Humid air with 5% CO2 enters a microscope incubator at 200 ml/min through this fitting, which joins a silicone hose of 3 mm bore to a tapped M3 x 0.5 hole through a 3 mm plate, with a 3 mm wide gas groove beneath. It stands upright and is tightened before a frame with a 6.4 mm wide notch, centred on it, is lowered around it. The user pushes the hose on by hand with about 16 N, and 300 fittings are needed a year.

Free-cutting brass turns cleanly at this size. Starting from 5 mm hexagon bar gives the spanner flats without milling: the thread is cut at one end, then the slug is turned round for the barb. The hexagon is 5.8 mm over its corners and passes the 6.4 mm notch.

The shank is 3 mm long, flush with the plate's underside, so it does not block the groove. A 0.9 mm relief under the shoulder lets the hexagon seat flat.

The 1.6 mm bore passes 200 ml/min at about 1.7 m/s. It leaves a 0.4 mm wall at the 2.4 mm relief. The 16 N push passes through the hexagon into the plate, so this wall carries the tightening instead: 0.1 N·m pulls with about 100 N·mm / (0.2 x 3 mm) = 167 N, which gives 167 / 2.5 mm² = 67 MPa, or about 80 MPa with the twist. That is under half the brass's yield of some 170 MPa, so tighten to 0.1 N·m and no more. The barb is 3.6 mm across and stretches the hose by 20%. Its 2.8 mm tip enters the bore freely, and a 3 mm neck behind the barb lets the hose close again. The fitting stands 10 mm above the plate.

CAD program (build123d, mm):

```python
"""Gas nipple. The shoulder that seats on the plate is at z = 0."""

from build123d import *

COVER_T = 3
NIPPLE_M = 3
NIPPLE_BORE = 1.6
NIPPLE_AF = 5
NIPPLE_HEX = 2.5
NIPPLE_SHANK, NIPPLE_RELIEF, NIPPLE_LEAD = COVER_T, 2.4, 0.3  # the shank is as long as the tapped plate is thick
NIPPLE_H, BARB_D, BARB_NECK, BARB_TIP, BARB_L, BARB_LAND = 10, 3.6, 3, 2.8, 3, 0.5  # barb for hose of 3 mm bore
RELIEF_W = 0.9

bore, shank, relief, neck, barb = NIPPLE_BORE / 2, NIPPLE_M / 2, NIPPLE_RELIEF / 2, BARB_NECK / 2, BARB_D / 2
with BuildPart() as nipple:
    with BuildSketch(Plane.XZ):
        Polygon((bore, -NIPPLE_SHANK), (shank - NIPPLE_LEAD, -NIPPLE_SHANK), (shank, NIPPLE_LEAD - NIPPLE_SHANK), (shank, -RELIEF_W),
                (relief, -RELIEF_W), (relief, 0), (neck, NIPPLE_HEX), (neck, NIPPLE_H - BARB_L),
                (barb, NIPPLE_H - BARB_L), (barb, NIPPLE_H - BARB_L + BARB_LAND), (BARB_TIP / 2, NIPPLE_H), (bore, NIPPLE_H), align=None)
    revolve(axis=Axis.Z)
    with BuildSketch():
        RegularPolygon(NIPPLE_AF / 2, 6, major_radius=False)
        Circle(bore, mode=Mode.SUBTRACT)
    extrude(amount=NIPPLE_HEX)

result = nipple.part
```
